- Two of these, in parallel, drop the half-wave rectified line of 190 to 240 V AC to a 12 V control supply that needs about 5 mA.
- Board: 1.6 mm thick, with 1.1 mm holes 20.32 mm apart. Datum is the board's top.
- The second resistor lies parallel, 5.4 mm away between centres.
- Resin is poured to 5.5 mm. It must cover the live leads, but some of the body should stay in the air to shed heat.
- Surrounding air 60 °C.
- Total for a year: 40,000.

The lowest line voltage sets the value. At 190 V the half wave averages 85.5 V, less about 6 V for the supply. For 5 mA the pair must be at most 79.5 / 5 = 15.9 kilohms, so each resistor is 30 kilohms and the pair passes 5.3 mA. Two of 39 kilohms would give 5 mA at 240 V, but at 190 V only 79.5 / 19.5 = 4.1 mA, 0.9 mA too little.

At 240 V they lose together 240² / (2 x 15,000) = 1.9 W, or 0.96 W each. I buy metal oxide parts rated 3 W, because the air is hot and most of the body is in resin. Each then bears under a third of its rating.

The body is 5 mm in diameter and 15 mm long, which leaves 0.4 mm to its neighbour. Its axis is 4.3 mm above the board. At that height the top 1.3 mm of the body stands out of the resin, while the 0.8 mm leads lie 0.8 mm under its surface. There is also 1.8 mm below the body for resin to flow.

The leads are bent down at 2 mm radius to the 20.32 mm pitch and end 1.6 mm below the board.

CAD program (build123d, mm):

```python
"""Dropping resistor."""

from build123d import *

LEAD_L = 3.2
DROPPER = dict(d=5, long=15, z=4.3, pitch=20.32, lead=0.8)  # metal oxide, 30 kilohms, rated 3 W


def make_resistor(d, long, z, pitch, lead):
    with BuildPart() as resistor:
        with Locations((-3 / 8 * long, 0, z), (3 / 8 * long, 0, z)):
            Cylinder(d / 2, long / 4, rotation=(0, 90, 0))
        fillet(resistor.edges().filter_by(GeomType.CIRCLE), d / 4)
        with Locations((0, 0, z)):
            Cylinder(0.46 * d, 3 / 4 * long, rotation=(0, 90, 0))
        with BuildLine(Plane.XZ):
            FilletPolyline((-pitch / 2, -LEAD_L), (-pitch / 2, z), (pitch / 2, z), (pitch / 2, -LEAD_L), radius=2)
        with BuildSketch(Plane((-pitch / 2, 0, -LEAD_L))):
            Circle(lead / 2)
        sweep()
    return resistor.part


result = make_resistor(**DROPPER)
```
